A 3.5 t rail cart is lifted by crane at four points, two of them on its rear end plate. Design the rear lifting point; 120 are needed a year.

- The end plate's outer face is flush with the edge of the deck. The deck is 12.7 mm thick.
- Behind the plate, in line with each lifting point, runs a 12.7 mm deck rib, from 13 to 114 mm below the deck's top.
- It takes a 3.25 t bow shackle with a 19 mm pin.
- The sling leans forward over the deck by up to 35° from upright, and mustn't rub on the deck's edge.
- The rear pair carries 40% of the cart. If one sling goes slack, the other pulls with 17 kN.
- It may stand out by 100 mm at most.

The sling's lean decides where the eye goes. Its centre lies 70 mm out from the plate and 35 mm below the deck's top. A sling at 35° then passes the deck's edge at 70 x cos 35° - 35 x sin 35° = 37 mm from its centreline. The shackle's bow ends right at the edge, and a thimble or hook in it reaches some 30 mm to each side, so it clears the deck by 7 mm. With the eye 50 mm out and 50 mm below the deck's top, the centreline would pass at only 50 x (cos 35° - sin 35°) = 12 mm: the 16 mm bow would clear by 4 mm, but a thimble or hook would rub on the deck.

The lug is a flat 12.7 mm plate of S235, plasma cut, standing upright in line with the rib, which takes the pull from behind the end plate. The eye has a 30 mm radius round a 30 mm hole. Its sides carry 17,000 / (2 x 15 x 12.7) = 45 MPa. It stands out 100 mm, which is all that the brief allows.

There is little room above the eye, so the foot reaches only 20 mm up but 80 mm down. Over its 100 mm, the weld line sees up to 68 MPa from bending and push together. Straight flanks run from the foot to the eye without a notch.

The model, in CadQuery:

```python
"""Rear lug. On the rear plate, in line with an outer deck rib.
X points out from the plate and Y up; the origin lies on the plate's face at the height of the eye's centre, 35 mm below the deck's top."""

import math
import cadquery as cq

HEAVY = 12.7
LUG_R = 30
LUG_HOLE = 30
REAR_LUG_HIGH = 20  # the foot ends just under the deck plate
REAR_LUG_LOW = 80
REAR_LUG_REACH = 70  # so that a thimble or hook in the shackle clears the deck's edge
above = REAR_LUG_HIGH
below = REAR_LUG_LOW
reach = REAR_LUG_REACH


def touch(high):
    slope = math.atan2(high, -reach) - math.acos(LUG_R / math.hypot(high, reach))
    return reach + LUG_R * math.cos(slope), LUG_R * math.sin(slope)


top, bottom = touch(above), (touch(below)[0], -touch(below)[1])

result = (
    cq.Workplane("XY")
    .moveTo(*top)
    .lineTo(0, above)
    .lineTo(0, -below)
    .lineTo(*bottom)
    .threePointArc((reach + LUG_R, 0), top)
    .close()
    .moveTo(reach, 0)
    .circle(LUG_HOLE / 2)
    .extrude(HEAVY)
)
```
